Four spindles on a router each ride on an air-driven slide. This piece joins the cylinder's rod to the slide plate.

- Datum: rod axis, at the plate's top edge; y runs to the rear.
- Plate: edge from y = 20 to 40, with M8 threads at x = ±18, y = 30.
- Rod: M16 x 1.5, pointing down. It needs a little side play before it is tightened.
- Fixed stop: a hard face, to be met at y = 54. At the bottom of the stroke it lies 5 mm below the datum. Tool height must be adjustable there.
- Spindle cable: 11 mm, gripped in an M20 x 1.5 gland 52.5 mm to one side, y = -12; left on two slides, right on two.
- Room: a wall at y = 68; two guide rails stand 15 mm out from it, with their inner sides at x = ±32.5, and the piece travels down between them; the next slide's space begins at x = ±72.5.
- Loads: rod 1.18 kN down and 0.99 up; stop 1.42 kN.
- 600 a year.

One piece has to serve both hands. If every hole goes straight through a flat plate, it can be turned over, so I laser-cut it from 15 mm S235 and then drill and tap it.

The body is 56 wide, which leaves 4.5 to each guide rail, and runs from y = -30 to 65, 3 short of the wall. An ear reaches x = 68 for the cable's gland.

The rod passes a 17 mm hole, 1 mm over its thread, and is lined up before its two nuts are tightened. An M8 thread at y = 54 takes a set screw that lands on the stop and sets the tool's height; steel keeps that thread sound under repeated landings.

With the slide down, the rod bends the lug about its fixing screws: 1178 x 30 = 35 N m. Across the two 9 mm holes the modulus is (56 - 18) x 15² / 6 = 1425 mm³, so the stress is 25 MPa.

The model, in CadQuery:

```python
"""Rod lug. Its origin is on the rod axis at mid-thickness, 7.5 above the slide plate's top edge."""

import cadquery as cq


def pm(size, middle=0):
    return (middle - size, middle + size)


CLEAR = {3: 3.4, 4: 4.5, 5: 5.5, 6: 6.6, 8: 9, 10: 11, 12: 13.5}
RAILS = {25: dict(w=23, h=22, waist=16.6, screw=6, hole=7, head=11, sink=9, top=40, gap=5.5, wide=48, length=84, steel=58, holes=35, deep=8),
         15: dict(w=15, h=15, waist=11, screw=4, hole=4.5, head=7.5, sink=5.3, top=28, gap=4.3, wide=34, length=61.4, steel=39.4, holes=26, deep=5)}
CYLINDERS = {50: dict(e=65, body=106, cap=33, holes=46.5, screw=8, collar=40, nose=26.8, rod=20, out=37, thread=16, pitch=1.5, stud=32, port=13.16),  # ISO 15552
             32: dict(e=47, body=94, cap=28, holes=32.5, screw=6, collar=30, nose=18, rod=12, out=26, thread=10, pitch=1.25, stud=22, port=9.73)}
BIG = CYLINDERS[50]
GANTRY_Y = 3070
PAD_T = 15
PLATE_T = 25
BEAM = (200, 300, 12, 24)
BEAM_FRONT, BEAM_REAR = pm(BEAM[0] / 2, GANTRY_Y)
CARRIAGE_BACK = BEAM_FRONT - PAD_T - RAILS[25]["top"]
CARRIAGE_FRONT = CARRIAGE_BACK - PLATE_T
RISER = 30
SLIDE_T = 20
BACKPLATE_BACK = CARRIAGE_FRONT - RISER - RAILS[25]["top"]
BACKPLATE_FRONT = BACKPLATE_BACK - SLIDE_T
SPINDLE_PLATE_W, SPINDLE_PLATE_Z = 136, (1275, 1700)
SPINDLE_PLATE_BACK = BACKPLATE_FRONT - RAILS[15]["top"]
SPINDLE_PLATE_FRONT = SPINDLE_PLATE_BACK - SLIDE_T
AIR_Y, ROD_LUG, ROD_LUG_Y, ROD_LUG_SCREWS = 2732, (56, 15), (2702, 2797), pm(18)
WAY_OFF = 52.5
WAY_Y = 2720
AIR_STOP_Y = BACKPLATE_FRONT - 14

ROD_LUG_MOUNTS = [(x, SPINDLE_PLATE_FRONT + SLIDE_T / 2) for x in ROD_LUG_SCREWS]
LUG_DATUM = (0, AIR_Y, SPINDLE_PLATE_Z[1] + ROD_LUG[1] / 2)

(w, t), (front, back), low = ROD_LUG, ROD_LUG_Y, SPINDLE_PLATE_Z[1]
ear_x, ear_y = SPINDLE_PLATE_W / 2, 2 * WAY_Y - front
lug = (
    cq.Workplane("XY", origin=(0, 0, low))
    .polyline([(-w / 2, front), (ear_x, front), (ear_x, ear_y), (w / 2, ear_y), (w / 2, back), (-w / 2, back)])
    .close()
    .extrude(t)
    .edges("|Z")
    .fillet(8)
    .faces(">Z")
    .workplane(origin=(0, 0, 0))
    .pushPoints([(0, AIR_Y)])
    .hole(BIG["thread"] + 1)  # the rod is lined up before its nuts are tightened
    .pushPoints([(0, AIR_STOP_Y)])
    .hole(8)  # its set screw sets the tool's height
    .pushPoints([(WAY_OFF, WAY_Y)])
    .hole(20)  # M20 x 1.5, for the gland that grips the spindle's cable
    .pushPoints(ROD_LUG_MOUNTS)
    .hole(CLEAR[8])
)

result = lug.translate(cq.Vector(*LUG_DATUM) * -1)
```
